This hub joins a mower's cutter bar to the end of the engine's crankshaft, which points down.
- Shaft: 25 mm, 8 x 7 key, M10 thread in its end
- A belt pulley sits above; its lower face is 40 mm above the cutter bar's top face, and the hub must press it against the shaft's shoulder
- Belt guard under the pulley: 2 mm sheet, its lower face 22 mm above the cutter bar's top face, with a 48 mm hole that the hub passes through
- Cutter bar: 6 mm thick, centre hole 36.3 mm, two 9 mm holes at 34 mm either side of the centre, for M8 x 16 screws from below
- End washer: 46 mm across, 6 mm thick, under an M10 bolt
- 14 N m at 3,050 rpm, and sudden stops on stones
- The bar must not fall off if its screws work loose
- 1,000 a year

The end bolt should clamp the hub and pulley to the crankshaft without depending on the cutter bar. So a 36 mm spigot passes through the bar and ends 0.3 mm below it. The washer bears on the spigot, and its 46 mm rim still catches the bar if the two screws loosen.

Those screws hold the bar to a flange 86 mm across and 10 mm thick, which gives an M8 × 16 its full 10 mm of thread. At 14 N m each carries 14 / (2 × 0.034) = 206 N, which leaves much in hand for a stone.

Above the flange a 42 mm neck reaches up 30 mm to the pulley. It keeps 4.7 mm of steel outside the keyway's corners, and a 3 mm fillet eases the step.

The hub is turned from C45, with spigot, flange and bore in one chucking so that the cutter runs true, then broached, tapped and zinc-plated.

The part in FreeCAD (millimetres):

```python
"""Cutter hub. Its flange bears on the cutter bar's top face at z = 0"""

import FreeCAD as App
import Part
from FreeCAD import Vector

THICK = 6
SHAFT_D = 25
KEY_W = 8
KEYWAY_TO = 15.8
PULLEY_L = 22
PULLEY_TOP = 183
CARRIER_Z = 115
DRIVE_R = 34
SPIGOT_D = 36
CUTTER_HUB_L = PULLEY_TOP - PULLEY_L - CARRIER_Z - THICK


def keyed_bore(z, length):
    """Bore and keyway for the 25 mm shafts; the key lies toward +x."""
    bore = Part.makeCylinder(SHAFT_D / 2, length, Vector(0, 0, z))
    keyway = Part.makeBox(KEYWAY_TO, KEY_W, length, Vector(0, -KEY_W / 2, z))
    return bore.fuse(keyway).removeSplitter()


def bore_mouth():
    """The lead-in of such a bore, under z = 0."""
    return Part.makeCone(SHAFT_D / 2 - 0.5, SHAFT_D / 2 + 0.5, 1, Vector(0, 0, -1))


HUB_FLANGE_D, HUB_FLANGE_T, HUB_NECK_D, HUB_FILLET, SPIGOT_L = 86, 10, 42, 3, THICK + 0.3  # the end washer bears on the spigot

hub = Part.makeCylinder(HUB_FLANGE_D / 2, HUB_FLANGE_T)
hub = hub.fuse(Part.makeCylinder(HUB_NECK_D / 2, CUTTER_HUB_L)).removeSplitter()
neck_foot = [
    e for e in hub.Edges
    if isinstance(e.Curve, Part.Circle)
    and abs(e.Curve.Radius - HUB_NECK_D / 2) < 0.01
    and abs(e.CenterOfMass.z - HUB_FLANGE_T) < 0.01
]
hub = hub.makeFillet(HUB_FILLET, neck_foot)

spigot = Part.makeCylinder(SPIGOT_D / 2, SPIGOT_L, Vector(0, 0, -SPIGOT_L))
hub = hub.fuse(spigot).removeSplitter()
spigot_end = [e for e in hub.Edges if e.CenterOfMass.z < -SPIGOT_L + 0.01]
hub = hub.makeChamfer(0.5, spigot_end)

hub = hub.cut(keyed_bore(-CUTTER_HUB_L, 2 * CUTTER_HUB_L))
hub = hub.cut(bore_mouth().translated(Vector(0, 0, CUTTER_HUB_L)))
for y in (DRIVE_R, -DRIVE_R):
    hub = hub.cut(Part.makeCylinder(8 / 2, HUB_FLANGE_T + 2, Vector(0, y, -1)))  # M8

result = hub
Part.show(result)
```
